An inspection robot keeps its battery in a dust-tight belly under a steel frame plate. This part closes the belly's bottom, front and rear. Datum: centre of the plate's underside, x to the rear.

- Ends meet the plate at x = ±272.
- Steel side sheets: inner faces 93 mm from the centreline amidships and 49 at the ends, joined by arcs of radius 103 about (±175, ±152), each ending in a short 50° slope.
- Battery: 7.8 kg, underside 131.5 below datum, on a foam pad 160 × 92, 3.5 thick when loaded. Allow 3 g.
- Wheel motors swing beneath, 147 below datum.
- Front: 60 mm fan, 34 below datum, airway 57, M4 screws on a 50 square; two 16 mm bumper arms at y = ±38, 87 below; a 10 mm cable grommet, 84 below.
- Rear: charging studs at y = ±26, 62 and 78 below, their terminals reaching y = ±30; an insulator's M3 screws at y = ±32, 8 below.
- Cement dust, splashes. 60 a year.

The belly must stay tight and carry 7.8 kg at 3 g, or 230 N. I make floor and both ends from one strip of 2 mm S235, so there is no cross seam underneath, and the steel welds straight to its neighbours.

The pad loads the middle 92 mm of a 186 mm span: 230 / 8 × (2 × 186 − 92) = 8,050 N·mm. Over 160 mm of 2 mm sheet that is 75 MPa.

Laser cutting gives the curved outline, 0.1 mm clear of each side sheet, and most openings in the same run. Two bends at each end, 3 mm inside radius, form a 45° ramp and an upright wall. The underside lies 137 mm below the plate, 10 mm above the motors.

The front wall has the 57 mm airway, its four screw holes and the grommet's hole. The rear has a 72 × 36 mm window, which keeps studs and terminals off the steel, and two 4.2 mm holes for M3 clinch nuts, since the sheet itself offers little thread.

CAD program (build123d, mm):

```python
"""Belly floor. z is the height above the ground; the brief's datum, the frame plate's underside, lies at z = 290."""

import math
from build123d import *

CORNER_X, CORNER_Y = 175, 152  # half wheelbase, half track
CLEAR = {3: 3.4, 4: 4.5, 5: 5.5, 6: 6.6}
DRILL_POINT = 118
LEAD_IN = 0.5
FRAME_Z = 290
BELLY_Z, BELLY_T, BELLY_END, BELLY_NECK, BELLY_SIDE = 153, 2, 272, 51, 95
BELLY_RAMP, BELLY_SWEEP, BELLY_BEND = 41, 50, 3  # the ends rise at 45 degrees; the wheel arches sweep 50 degrees
ARCH_R = CORNER_Y - BELLY_NECK
BUMPER_Z = 203
BUMPER_LEAD_D = 10
CONTACT_Z = 220
CONTACT_SCREWS = [(-32, 62), (32, 62)]
CONTACT_WINDOW = (72, 36)
FAN_Z = 256
FAN_BORE = 57
FAN_HOLES = 50
CUT = Mode.SUBTRACT
X, Y, Z = Vector(1, 0, 0), Vector(0, 1, 0), Vector(0, 0, 1)


def corners(points):
    """For each corner of a closed outline: where it begins, its arc's middle if it is rounded, and where it ends."""
    out = []
    for before, (x, y, *size), after in zip(points[-1:] + points[:-1], points, points[1:] + points[:1]):
        p = Vector(x, y)
        if not size or not size[0]:
            out.append((p, None, p))
            continue
        a, b = (Vector(*before[:2]) - p).normalized(), (Vector(*after[:2]) - p).normalized()
        half, r = math.radians(a.get_angle(b)) / 2, size[0]
        back = r / math.tan(half) if r > 0 else -r
        out.append((p + a * back, p + (a + b).normalized() * (r / math.sin(half) - r) if r > 0 else None, p + b * back))
    return out


def outline(points, plane=Plane.XY):
    """A sketch through points (x, y); a third number rounds that corner or, if negative, chamfers it."""
    turns = corners(list(points))
    with BuildSketch(plane) as sketch:
        with BuildLine():
            for (a, middle, b), (onward, _, _) in zip(turns, turns[1:] + turns[:1]):
                if middle is not None:
                    ThreePointArc(a, middle, b)
                elif (a - b).length > 1e-6:
                    Line(a, b)
                if (b - onward).length > 1e-6:
                    Line(b, onward)
        make_face()
    return sketch.sketch


def strip(points, thickness, plane):
    """The section of bent sheet: points (x, y, bend radius) lie on one face, and the metal is to their left."""
    ways = [(Vector(*b[:2]) - Vector(*a[:2])).normalized() for a, b in zip(points, points[1:])]
    other = []
    for (x, y, *r), a, b in zip(points, ways[:1] + ways, ways + ways[-1:]):
        p = Vector(x, y) + Z.cross(a + b) * (thickness / (1 + a.dot(b)))
        other.append((p.X, p.Y, *[v - math.copysign(thickness, a.cross(b).Z) for v in r]))
    return outline(list(points) + other[::-1], plane)


def mirrored(half):
    """An outline that is symmetric about x = 0, from its half at +x."""
    return list(half) + [(-x, y, *r) for x, y, *r in half[::-1]]


def four_quarters(quarter):
    return mirrored([(x, -y, *r) for x, y, *r in quarter[::-1]] + list(quarter))


def face_at(point, normal=Z, x=None):
    """A place whose z points out of a face."""
    normal = Vector(normal)
    return Location(Plane(point, x_dir=x or (X if abs(normal.X) < 1e-6 else Y), z_dir=normal))


def square_of(length, width=None):
    width = length if width is None else width
    return [(x * length / 2, y * width / 2) for x in (-1, 1) for y in ((-1, 1) if width else (0,))]


class Bore(BasePartObject):
    """A round hole down from each location, in steps of (diameter, depth), with a lead-in; it ends flat or in the drill's point."""

    def __init__(self, *steps, lead=LEAD_IN, point=False):
        side, top = [(0, 0)], 0
        for d, depth in steps:
            side += [(d / 2 + lead, 0), (d / 2, -lead)] if lead and not top else [(d / 2, -top)]
            side, top = side + [(d / 2, -depth)], depth
        tip = top + point * steps[-1][0] / 2 / math.tan(math.radians(DRILL_POINT / 2))
        rim = Wire.make_polygon([(r, 0, z) for r, z in side + [(0, -tip)]])
        super().__init__(Solid.revolve(Face(rim), 360, Axis.Z), mode=CUT)


def clearance(size, depth):
    Bore((CLEAR[size], depth), lead=0)


def belly_line(inset):
    """A quarter of the belly's plan from its end to its side: round the wheel arch, then a short flat and a sharp bend."""
    sweep, r = math.radians(BELLY_SWEEP), ARCH_R + inset
    apex, neck, side = CORNER_X - r * math.tan(sweep / 2), BELLY_NECK - inset, BELLY_SIDE - inset
    return [(BELLY_END, neck), (apex, neck, r), (apex - (side - neck) / math.tan(sweep), side, max(BELLY_BEND + BELLY_T - inset, 1))]


BELLY_PROFILE = [(BELLY_END - BELLY_RAMP, BELLY_Z, BELLY_BEND + BELLY_T), (BELLY_END, BELLY_Z + BELLY_RAMP, BELLY_BEND + BELLY_T), (BELLY_END, FRAME_Z)]
INLET = face_at((-BELLY_END, 0, FAN_Z), -X)

with BuildPart() as floor:
    extrude(strip(mirrored(BELLY_PROFILE[::-1])[::-1], BELLY_T, Plane.XZ), amount=BELLY_SIDE, both=True)
    extrude(outline(four_quarters(belly_line(BELLY_T + 0.1)), Plane.XY.offset(BELLY_Z)), amount=FRAME_Z - BELLY_Z, mode=Mode.INTERSECT)
    rear = Plane((BELLY_END, 0, CONTACT_Z), x_dir=Y, z_dir=X)
    with BuildSketch(rear):
        RectangleRounded(*CONTACT_WINDOW, 4)
    extrude(amount=-BELLY_T, mode=CUT)
    with Locations(rear):
        with Locations(CONTACT_SCREWS):
            Bore((4.2, BELLY_T), lead=0)  # for M3 clinch nuts
    with Locations(face_at((-BELLY_END, 0, BUMPER_Z + 3), -X)):
        Bore((BUMPER_LEAD_D, BELLY_T), lead=0)
    with Locations(INLET):
        Bore((FAN_BORE, BELLY_T), lead=0)
        with Locations(square_of(FAN_HOLES)):
            clearance(4, BELLY_T)

result = floor.part
```
